A hand cutter's two handles need pushing apart after each squeeze. This part is hinged in one handle and carries a small roller that bears on the other.

Datum: the axis of the upper hinge hole, parallel to z, with z = 0 in the tool's middle plane. The lower hole's axis is at (-2.9, -1.7). Both holes are 1.25 mm, through cheeks that run from z = ±2.3 to ±4.55. There each hole widens to a 1.8 mm mouth, sunk in the handle's outside. The slot between the cheeks opens toward +y, and the boss ends at about y = 3. Parts must enter through the slot.

With the handles shut, the roller's centre is at (15.9, 37.5, -1.5), its axis near z. It is 3.3 mm long with a 1.4 mm bore. As the handles open, it swings about 34° toward -x. Users may also fold it about 66° the other way.

Aim for a push of about 4 N at the roller when shut. Keep within z = ±7. Damp, alcohol, little oil. We need 100,000 a year.

One piece of wire can be hinge, spring and axle at once. I use 1.2 mm hard-drawn 301 stainless, bent on a wire former: it resists damp and has 0.05 mm of play in the 1.25 mm holes.

The holes are 3.3 mm out of line, and that makes the loop a spring. On a single axis it would swing freely. On two, turning it away from its rest draws one leg against the other and twists the cross bar.

Bent to the shape in which it sits with the handles shut, the wire would not push there at all, where about 4 N is wanted. So the program draws it free, as it leaves the former: from the upper end on, the eight bends are formed 7, 2, -8, -5, 4, -4, 17 and -2° further than they sit (minus means less). The former's setting allows for springback on top. Free, the wire spreads to about z = ±8. Sprung into its holes, it lies between z = -5.3 and 4.8 with the handles shut.

Each end is hooked outward and, once in its hole, reaches z = ±4.8, so it bears through the whole cheek. A hook is 4.4 mm tall and enters the 4.6 mm slot upright. There the legs start close together, at z = ±1, to pass between the cheeks. Two knees of 4 mm radius in each then lead them out to the bar.

The bar is 6.5 mm between corners. Its 1.5 mm bends leave about 3.8 mm straight, enough for the 3.3 mm roller, and they keep the roller captive.

The part in CadQuery (millimetres):

```python
"""Wire spring in its free shape, as it leaves the former; sprung into its holes, it pushes on the other handle."""

from math import atan, cos, radians, sin, tan
import cadquery as cq

WAVED_FACE = [(25, 6.6, 55), (44.5, 18.6, 20), (54.5, 21.1, 38), (63, 21, 14), (70.5, 19, 18), (82.5, 22.2, 8), (89, 19.4, 0)]
WIRE_D = 1.2
UPPER_HOLE = cq.Vector(44.1, -17.6, 0)
HOLE_OFFSET = 3.3
SQUARE_ANGLE = 120  # from +x: the loop would stand square to the line between the holes
LOWER_HOLE = UPPER_HOLE + cq.Vector(cos(radians(SQUARE_ANGLE + 90)), sin(radians(SQUARE_ANGLE + 90)), 0) * HOLE_OFFSET
PIN_Z = 4.8  # the wire's ends reach past the holes, which end at 4.55, into their wider mouths, so that they bear in the whole hole
ROOT_Z = 1  # the legs draw together inside the boss
UPPER_KNEES = [(47.9, -2.6, 1.5), (58.3, 13.2, 3.1)]
LOWER_KNEES = [(47.2, -1.7, -3.4), (58.8, 14.3, -4.7)]
KNEE_R = 4
HOOK_R = 1.2
BAR_CORNER_R = 1.5
BAR_L = 6.5  # its straight is longer than the roller, which leaves room for the bending tool
BAR_SLANT = 0.4  # within the roller's play, against the lean that the preload gives the bar
BAR_Z = -1.5  # the roller runs below the middle of the track when shut, and above it when open
# Each bend, from the upper end on, is formed so many degrees further than it sits with the handles shut.
# Without this the wire would not push there
FREE = [7, 2, -8, -5, 4, -4, 17, -2]
ROLLER_D = 2.2  # 0.2 of play on the wire lets it lie flat on the track when shut
ROLLER_X = 60
TRACK = WAVED_FACE[2][:2], WAVED_FACE[3][:2]
TRACK_ANGLE = atan((TRACK[1][1] - TRACK[0][1]) / (TRACK[1][0] - TRACK[0][0]))
ROLLER_AT = cq.Vector(ROLLER_X, TRACK[0][1] + (ROLLER_X - TRACK[0][0]) * tan(TRACK_ANGLE) - ROLLER_D / 2 / cos(TRACK_ANGLE), BAR_Z)


def spring_corners():
    """Corners of the wire from its upper end to its lower, about the upper hole, and the radius at each bend."""
    legs = []
    for hole, knees, way in ((UPPER_HOLE, UPPER_KNEES, 1), (LOWER_HOLE, LOWER_KNEES, -1)):
        up = cq.Vector(0, 0, way)
        bar_end = ROLLER_AT + cq.Vector(0, BAR_SLANT, BAR_L) * (way / 2)
        places = [hole + up * PIN_Z, hole + up * ROOT_Z, *map(cq.Vector, knees), bar_end]
        legs += [p - UPPER_HOLE for p in places][::way]
    radii = [HOOK_R, KNEE_R, KNEE_R, BAR_CORNER_R]
    return legs, radii + radii[::-1]


def free_shape(seated):
    """The corners of the free wire: each bend turns on in its own plane, and carries along all that follows it."""
    corners = list(seated)
    for i, further in enumerate(FREE, 1):
        corner, turn = corners[i], radians(further)
        axis = (corner - corners[i - 1]).cross(corners[i + 1] - corner).normalized()
        for j in range(i + 1, len(corners)):
            arm = corners[j] - corner
            along = axis * (axis.dot(arm) * (1 - cos(turn)))
            corners[j] = corner + arm * cos(turn) + axis.cross(arm) * sin(turn) + along
    return corners


def bent_wire(corners, radii):
    """Path through the corners, with an arc of the given radius at each bend."""
    edges = []
    start = corners[0]
    for before, corner, after, radius in zip(corners, corners[1:], corners[2:], radii):
        way_in = (corner - before).normalized()
        way_out = (after - corner).normalized()
        setback = radius * tan(way_in.getAngle(way_out) / 2)
        arc_start = corner - way_in * setback
        arc_end = corner + way_out * setback
        edges.append(cq.Edge.makeLine(start, arc_start))
        edges.append(cq.Edge.makeTangentArc(arc_start, way_in, arc_end))
        start = arc_end
    edges.append(cq.Edge.makeLine(start, corners[-1]))
    return cq.Wire.assembleEdges(edges)


seated, radii = spring_corners()  # as it sits with the handles shut
corners = free_shape(seated)
result = (
    cq.Workplane("XY", origin=corners[0].toTuple())
    .circle(WIRE_D / 2)
    .sweep(bent_wire(corners, radii), transition="transformed")
)
```
